- It joins one leg of a small rover to the underside of the frame plate.
- Datum: centre of the top face, against the plate. x is outboard, y along the rover, z up.
- Plate above: 3 mm thick, with 3.4 mm holes for M3 screws at y ±12.
- Two cheeks, 3 mm thick and 24 mm wide, lie against the block's sides. Their outer faces must stand 18.8 mm apart. They have M3 holes at y ±4.75, z −3.5.
- In one leg position a 3 mm pin crosses between the cheeks at z −9.5.
- Load: 23 N up at the wheel, 29 mm outboard and 47 mm along y from the hip.
- No moulds can be paid for. 2,000 a year.

Holes in two directions and captive nuts rule out sheet, and there is no mould, so the block is printed in PETG.

The cheeks fix its width: 18.8 − 2 x 3 = 12.8 mm. The pin's upper side is at z −8, so I stop the block at 7.5 mm and leave 0.5 mm.

Two M3 nuts slide in from the inboard side, into slots 5.8 wide and 2.7 high that start 3 mm below the top. The slots end just past the nut, which centres it under its hole. The inner cheek then covers half of each slot and shuts the nut in.

At 35 mm long, the block keeps 2.6 mm of plastic beyond each slot. It prints on its outboard side: the slots open upward without support, and the leg's moment along the rover runs along the layers.

The model, in FreeCAD:

```python
"""Hip block. It hangs under the lower plate, whose underside is z = 0. Its nuts slide in from -x, and the inner cheek shuts them in."""

import FreeCAD as App
import Part
from FreeCAD import Vector

M3_HOLE = 3.4
THIN = 3
CASE_T = 18.8
HIP_DROP = 18.5
BLOCK_L, BLOCK_W, BLOCK_H = 35, CASE_T - 2 * THIN, 7.5
BLOCK_PITCH, CHEEK_PITCH, CHEEK_SCREW_DROP = 24, 9.5, 3.5
NUT_SLOT_W, NUT_SLOT_H, NUT_SLOT_DROP = 5.8, 2.7, 3
SIDES = (1, -1)
CHEEK_SCREWS = [(s * CHEEK_PITCH / 2, HIP_DROP - CHEEK_SCREW_DROP) for s in SIDES]

block = Part.makeBox(BLOCK_W, BLOCK_L, BLOCK_H, Vector(-BLOCK_W / 2, -BLOCK_L / 2, -BLOCK_H))
block = block.makeChamfer(0.5, [e for e in block.Edges if abs(e.BoundBox.ZLength - BLOCK_H) < 0.01])

cuts = []
for s in SIDES:
    y = s * BLOCK_PITCH / 2
    cuts.append(Part.makeCylinder(M3_HOLE / 2, BLOCK_H + 2, Vector(0, y, -BLOCK_H - 1)))
    cuts.append(Part.makeBox(BLOCK_W, NUT_SLOT_W, NUT_SLOT_H,
                             Vector(NUT_SLOT_W / 2 + 0.5 - BLOCK_W, y - NUT_SLOT_W / 2, -NUT_SLOT_DROP - NUT_SLOT_H)))
for y, z in CHEEK_SCREWS:
    cuts.append(Part.makeCylinder(M3_HOLE / 2, BLOCK_W + 2, Vector(-BLOCK_W / 2 - 1, y, z - HIP_DROP), Vector(1, 0, 0)))

result = block.cut(cuts).removeSplitter()
Part.show(result)
```
